A visible cover on top of a pool cleaner, where the cord enters. It also takes the heads of the two screws from which the pump hangs.

- Datum: the top of the crown, at the cord's axis.
- The crown falls 1.5 mm at 40 mm fore and aft, and 11 mm at 31 mm to each side.
- A round connector nut, 17 mm across, stands up through the centre.
- Two 3.5 mm screws at 30 mm fore and aft go down through the crown. Their heads bear 1.5 mm above the datum, and a soft cap 12 mm across covers each.
- The crown has a moulding scar, 3.6 mm across, 14 mm behind the centre.
- Load: half the pump's weight, about 5 N, on each screw, plus its tightening. A 50 N sideways pull on the cord can add 90 N to each. Pulled upward, the pump bears on the crown instead.
- Sun and chlorinated water.
- Make 20,000 a year.

This part hides a hole and a scar, and gives two screws a flat seat on a curved roof. ABS moulds the curve accurately, and 90 N under a head presses on it with only 4 MPa. In the sun plain ABS yellows and turns brittle, so it must be a UV-stabilised grade.

The plate is an oval, 80 × 62 mm and 2.2 mm thick, whose underside follows the crown so that it does not rock. Its length lets a flat at least 13.4 mm across lie round each screw, inside the edge. Those flats are level at 1.5 mm above the datum; on the bare slope a head would bear on one side only. They leave at least 0.7 mm round the soft cap. The screw holes are 3.9 mm.

The centre hole is 17.6 mm, so the connector's nut turns freely and can be undone with the plate in place. A shallow pocket, 5 mm across, clears the scar.

All holes run straight up, so a plain two-part mould split round the edge is enough.

CAD program (CadQuery, mm):

```python
"""Cord plate. The datum, the top of the crown at the cord's axis, lies at (0, 0, 238); +x is the rear and +z is up."""

import math
import cadquery as cq

DRAFT = 0.7
LEAN = math.tan(math.radians(DRAFT))
PLAY = 0.3  # running fit between mouldings
SMALL, MEDIUM, LARGE = 2.9, 3.5, 4.2  # thread-forming screws
CLEAR = {SMALL: 3.2, MEDIUM: 3.9, LARGE: 4.6}
RIM_Z = 78
SHELL_Y = 128.9
SHOULDER_R = 14
CROWN_Y = 72
SHOULDER = [(196, 70), (195, 146), (180, 170), (95, 182), (0, 182)]
DOME = [(206, 70), (202, 142), (178, 182), (95, 201), (0, 201)]
CREST = [(206, 70), (205, 134), (160, 208), (122, 238), (0, 238)]
PLATE_L = 80
PLATE_W = 62
PLATE_T = 2.2
PLATE_BOSS_D = 17
SPRUE_X = 14  # the shell is fed under the plate
HANGER_X = 30
HANGER_HEAD_Z = 239.5
SIDES = (-1, 1)


def peg(d, start, way, length, draft=DRAFT):
    """A round boss or core pin: d across at its start, narrower at its end."""
    start, way = cq.Vector(*start), cq.Vector(*way)
    if not draft:
        return cq.Solid.makeCylinder(d / 2, length, start, way)
    return cq.Solid.makeCone(d / 2, d / 2 - length * math.tan(math.radians(draft)), length, start, way)


UP, DOWN = (0, 0, 1), (0, 0, -1)


def upright(points):
    """A tall prism on a smooth plan that is symmetric about y = 0."""
    ring = points + [(x, -y) for x, y in points[-2:0:-1]]
    return cq.Workplane("XY", origin=(0, 0, 200)).spline(ring, periodic=True, makeWire=True).extrude(60)


def arch(points, t):
    """A point of an arch: t is -1 at the front rim, 0 on top and 1 at the rear rim."""
    n, s = len(points) - 1, 1 - abs(t)
    x, z = (sum(math.comb(n, k) * s**k * (1 - s) ** (n - k) * p[i] for k, p in enumerate(points)) for i in (0, 1))
    return cq.Vector(math.copysign(x, t), 0, z)


def skin(t, y):
    shoulder, dome, crest = (arch(a, t) for a in (SHOULDER, DOME, CREST))
    bow = 1 - (y / (SHELL_Y - SHOULDER_R)) ** 2
    bell = math.cos(math.pi / 2 * min(abs(y) / CROWN_Y, 1) ** 1.25) ** 2
    return shoulder + (dome - shoulder) * bow + (crest - dome) * bell + cq.Vector(0, y, 0)


def skin_frame(t, y):
    """The skin's directions along, across and outward."""
    along = (skin(t + 1e-3, y) - skin(t - 1e-3, y)).normalized()
    sideways = (skin(t, y + 0.1) - skin(t, y - 0.1)).normalized()
    return along, sideways, along.cross(sideways).normalized()


def hull_section(t, inset):
    edge, steps = SHELL_Y - SHOULDER_R, 10
    flat = lambda p: cq.Vector(p.x, p.y, SHOULDER[0][1]) if abs(t) == 1 else p
    other = lambda p: cq.Vector(p.x, -p.y, p.z)
    top = [flat(skin(t, y) - skin_frame(t, y)[2] * inset) for y in (edge * k / steps for k in range(-steps, steps + 1))]
    along, sideways, _ = skin_frame(t, edge)
    inward = cq.Vector(-math.copysign(1, t), 0, 0) if abs(t) == 1 else cq.Vector(along.z, 0, -along.x)
    on_skirt = lambda p: cq.Vector(p.x, SHELL_Y - inset - (p.z - RIM_Z) * LEAN, p.z)
    turn, hem = (on_skirt(skin(t, edge) + inward * depth) for depth in (SHOULDER_R + 2, 50))
    ways = [sideways, (hem - turn).normalized()]
    return cq.Wire.assembleEdges([
        cq.Edge.makeSpline(
            top,
            [way * (edge / steps) for way in (-other(sideways), sideways)],
            parameters=list(range(len(top))),
            scale=False,
        ),
        cq.Edge.makeSpline([top[-1], turn], ways),
        cq.Edge.makeLine(turn, hem),
        cq.Edge.makeLine(hem, other(hem)),
        cq.Edge.makeLine(other(hem), other(turn)),
        cq.Edge.makeSpline([other(turn), top[0]], [-other(w) for w in ways[::-1]]),
    ])


def hull(inset):
    """The dome with its crown and skirts, so far inside the outer skin."""
    return cq.Solid.makeLoft([hull_section(k / 10, inset) for k in range(-10, 11)])


def skin_layer(stamp, inner, outer):
    """What a stamp cuts out of a layer that lies on the skin, between two heights over it."""
    return stamp.cut(stamp.cut(hull(-outer))).cut(hull(-inner))


def plate_stamp():
    return upright([(PLATE_L / 2 * u, PLATE_W / 2 * v) for u, v in ((1, 0), (0.8, 0.72), (0, 1), (-0.8, 0.72), (-1, 0))])


plate = skin_layer(plate_stamp(), 0.03, PLATE_T)
plate = plate.cut(peg(PLATE_BOSS_D + 2 * PLAY, (0, 0, 230), UP, 15, 0))
for s in SIDES:
    plate = (
        plate.union(peg(14, (s * HANGER_X, 0, HANGER_HEAD_Z - 1.6), UP, 1.6, 10))
        .cut(peg(14, (s * HANGER_X, 0, HANGER_HEAD_Z), UP, 3, 0))
        .cut(peg(CLEAR[MEDIUM], (s * HANGER_X, 0, 230), UP, 10, 0))
    )
plate = plate.cut(peg(5, (SPRUE_X, 0, CREST[-1][1] + 0.4), DOWN, 2, -3))  # room for the sprue's scar

result = plate
```
